Five posts stand round the outer side of each drone motor to keep branches and hands off the turning bell. Their tops need tying together so that a knock on one is shared by all. The posts are 6 mm across with M3 threads in their ends. They stand 58 mm from the motor's axis, at 0, ±25 and ±50° from the arm's outward direction. The bell turns inside a radius of 44 mm. The blades pass at least 14 mm above the post tops. The part sits far out on the arm, where every gram counts. It is outdoors in farm chemicals. 600 a year.

A flat strip that follows the posts does the job: an arc of 58 mm radius, 10 mm wide, with round ends. It is laser-cut from 2 mm aluminium 5052, which resists corrosion and needs no bending or tool.

The width leaves 3.3 mm of metal on each side of the 3.4 mm screw holes. The inner edge lies at 53 mm, 9 mm clear of the turning bell. The posts stand only 25 mm apart, so 2 mm is stiff enough to pass a knock from one to the next. With the low screw heads on top it takes less than 4 mm of the 14 mm below the blades.

The arc ends with the outer posts. A full ring would add mass and need more posts to stand on. The arm covers only a narrow part of the inner side, so the bell's flanks between the arm and the outer posts stay open to branches and hands. Whoever reaches in there is also under the blades, so nobody may do so until the drone's power key is pulled and the blades stand still. The drone must be flown clear of branches.

The part in OpenSCAD (millimetres):

```openscad
// Guard bow.

$fn = 240;

CLEAR_3 = 3.4;
GUARD_R = 58;
GUARD_W = 10;
GUARD_T = 2;
GUARD_ANGLES = [-50, -25, 0, 25, 50];

eps = 0.01;

function polar(r, angle) = [r * cos(angle), r * sin(angle)];

GUARD_POSTS = [for (a = GUARD_ANGLES) polar(GUARD_R, a)];

// Points from angle a0 up to, but not including, a1
function arc(r, a0, a1, centre = [0, 0]) =
    let (n = ceil($fn * abs(a1 - a0) / 360))
    [for (i = [0 : n - 1]) centre + polar(r, a0 + (a1 - a0) * i / n)];

module guard_arc() {
    first = GUARD_ANGLES[0];
    last = GUARD_ANGLES[len(GUARD_ANGLES) - 1];

    polygon(concat(
        arc(GUARD_R + GUARD_W / 2, first, last),
        arc(GUARD_W / 2, last, last + 180, polar(GUARD_R, last)),
        arc(GUARD_R - GUARD_W / 2, last, first),
        arc(GUARD_W / 2, first + 180, first + 360, polar(GUARD_R, first))
    ));
}

module bow() {
    difference() {
        linear_extrude(GUARD_T)
            guard_arc();
        for (p = GUARD_POSTS)
            translate([p[0], p[1], -eps])
                cylinder(h = GUARD_T + 2 * eps, r = CLEAR_3 / 2);
    }
}

bow();
```
